Under each motor of a firefighting drone sits a speed controller that needs a cover against spray and soot, but also cooling air. Heights are from the arm tube's axis and x runs outward from the motor's axis. The 45 mm tube arrives from −x. The motor mount has flanks at y ±33 with M3 threads at x −64, heights 9 and 21; its clamp reaches down to −27. The controller fills x −39 to 34 and reaches −20. Above, the motor's base has 12 mm vents on an 84 mm circle at height 35, and the 110 mm bell turns from height 39 up. Air may reach 100 °C for a minute or so. Volume: 240 a year, fitted with the motor already in place.

With the motor in place the cover has to come from below, so it is an open bowl with a notch for the tube that runs out at the rim. That shape also leaves a mould in one pull. At 240 a year a mould pays, and flame-retardant PA6-GF30 stands the short heat.

Walls are 2.2 to 3.2 mm with at least 1° of draft, and 2 mm at the floor's edge beyond x 20; the ribs have 0.6°. With 2.2 mm all round, the sunk panels would leave only 1.5 to 1.8 mm, so the bowl's inside lies 0.6 mm further in. The floor's edge rises steeply, because a flat bevel would thin it to about 1 mm. The floor lies at −45, which leaves about 23 mm under the controller's fins. Five slots of 36 x 4 mm in the floor let in air through 700 mm²; it passes the fins and rises into the motor's vents. The bowl widens to 106 mm at the rim, and ends at height 34, 1 mm under the motor's 109 mm base plate and 5 mm under the turning bell. Inside, the rim is 99.5 mm wide, so it reaches round those vents, which span 96 mm. A rim of 124 mm would stand outside the bell: a ring 4.5 mm wide would lie open to spray from above, and let air reach the vents without passing the fins. The gap under the base plate still lets some air do so, but through about 250 mm² against the ring's 1,300 mm².

Ribs inside lie on the mount's flanks, so the four M3 screws pull against solid metal and don't bend the wall. Their holes are drilled in a jig afterwards, which saves slides in the mould. Each cheek has a panel sunk 0.6 mm.

The part in CadQuery (millimetres):

```python
"""Pod."""

import cadquery as cq
from math import copysign, cos, pi, radians, sin, tan

SIDES = (-1, 1)
CLEAR = {3: 3.4, 4: 4.5, 5: 5.5, 6: 6.6}


def circle_of(radius, count, start=0):
    return [(radius * cos(radians(a)), radius * sin(radians(a))) for a in (start + 360 * k / count for k in range(count))]


TUBE_D = 45
CLAMP_W = 66
MOUNT_AT = -64
POD_SCREWS = [(MOUNT_AT, 9), (MOUNT_AT, 21)]
POD_WALL, POD_BOX, DRAFT = 2.2, (-88, 20, 37, -45, 29), 1
POD_ROWS = [(-44, -45, 41.5, 28.5, 3.2), (-41, -49, 43.5, 30.5, 3.1), (-34, -51, 45.5, 33, 3), (-20, -51, 48, 36, 2.8), (-6, -51, 49.5, 40.5, 2.5),
            (9, -51, 51, 47, 2.2), (21, -52, 52, 51, 2.05), (34, -53, 53, 53, 2)]  # the rim doesn't turn in, and ends under the motor's base plate
POD_PANEL, PANEL_DEPTH = (33, 14, 22), 0.6  # the sunk panel on both cheeks: its outer end, its top, its corner
BELL_D = 110


def between(rows, at):
    """The row at a place, on smooth curves through the given rows that never overshoot them."""
    k = min(max(sum(r[0] <= at for r in rows) - 1, 0), len(rows) - 2)

    def rate(i, c):
        return (rows[i + 1][c] - rows[i][c]) / (rows[i + 1][0] - rows[i][0])

    def slope(i, c):
        p, q = rate(max(i - 1, 0), c), rate(min(i, len(rows) - 2), c)
        return 2 * p * q / (p + q) if p * q > 0 else 0

    h = rows[k + 1][0] - rows[k][0]
    t = (at - rows[k][0]) / h
    return (at, *((1 + 2 * t) * (1 - t) ** 2 * rows[k][c] + t * (1 - t) ** 2 * h * slope(k, c) + t * t * (3 - 2 * t) * rows[k + 1][c]
                  + t * t * (t - 1) * h * slope(k + 1, c) for c in range(1, len(rows[0]))))


POD_RIM = POD_ROWS[-1][0]


def pod_bowl(wall):
    """The round part of the pod, or with a wall the room inside it."""
    low, wires = POD_ROWS[0][0] + wall, []
    for k in range(19):
        z, x0, x1, half, n = between(POD_ROWS, low + (POD_RIM - low) * (0.35 * k / 18 + 0.325 * (1 - cos(pi * k / 18))))
        a, b, inset = (x1 - x0) / 2, half, wall * 1.15
        ring = [(copysign(abs(c) ** (2 / n), c), copysign(abs(s) ** (2 / n), s)) for c, s in circle_of(1, 20, 189)]
        points = [cq.Vector(x0 + a + (a - inset) * c, (b - inset) * s, z) for c, s in ring]
        wires.append(cq.Wire.assembleEdges([cq.Edge.makeSpline(points, periodic=True, parameters=list(range(21)))]))
    return cq.Workplane(obj=cq.Solid.makeLoft(wires))


def pod_box(wall, top):
    """The square part round the clamp, or with a wall the room inside it."""
    x0, x1, half, z0, z1 = POD_BOX
    inset = wall + (z1 - top) * tan(radians(DRAFT))
    return (
        cq.Workplane(cq.Plane(origin=(0.5 * (x0 + x1), 0, top), xDir=(1, 0, 0), normal=(0, 0, -1)))
        .rect(x1 - x0 - 2 * inset, 2 * (half - inset))
        .extrude(top - z0 - wall, taper=DRAFT)
        .edges("|X").edges("<Z").fillet(9 - wall)
        .edges().filter(lambda e: e.BoundingBox().xlen < 2 and e.Center().z < top - 1).fillet(4 - wall)
    )


def pod_outside(top):
    """Bowl and box, with the sunk panel."""
    (x0, _, _, z0, _), (end, high, corner) = POD_BOX, POD_PANEL
    panel = (
        cq.Workplane("XZ")
        .polyline([(x0, z0), (end + 4, z0), (end, high), (x0, high)]).close()
        .extrude(BELL_D, both=True)
        .edges("|Y").edges(">Z").edges(">X").fillet(corner)
        .cut(pod_bowl(PANEL_DEPTH))
    )
    return pod_bowl(0).cut(panel).union(pod_box(0, top))


drilled = True

x0, _, half, z0, z1 = POD_BOX
slot, x = TUBE_D / 2 + 0.5, POD_SCREWS[0][0]
part = (
    pod_outside(z1)
    .cut(pod_bowl(POD_WALL + PANEL_DEPTH))  # leaves enough wall behind the sunk panels
    .cut(pod_box(POD_WALL, POD_RIM))
)
part = part.cut(
    cq.Workplane("YZ", origin=(x0, 0, 0))
    .polyline([(-slot - 1, POD_RIM), (-slot, -slot), (slot, -slot), (slot + 1, POD_RIM)]).close()
    .extrude(2 * POD_WALL)
    .edges("|X").edges("<Z").fillet(slot - 0.5)
)

for s in SIDES:  # ribs that lie on the mount
    sections = []
    for z, back in ((z0 + 4, half - 3.2), (z1 - 3, half - 1.6)):
        face = CLAMP_W / 2 + 0.01 * z
        sections.append(cq.Sketch().rect(7 - 0.02 * z, back - face).moved(cq.Location((x, s * (face + back) / 2, z))))
    part = part.union(cq.Workplane("XY").placeSketch(*sections).loft())

# cooling slots
part = part.cut(cq.Workplane("XY", origin=(-18, 0, z0)).rarray(9, 1, 5, 1).slot2D(36, 4, 90).extrude(6))

if drilled:
    part = part.cut(cq.Workplane("XZ").pushPoints(POD_SCREWS).circle(CLEAR[3] / 2).extrude(half + 1, both=True))

result = part
```
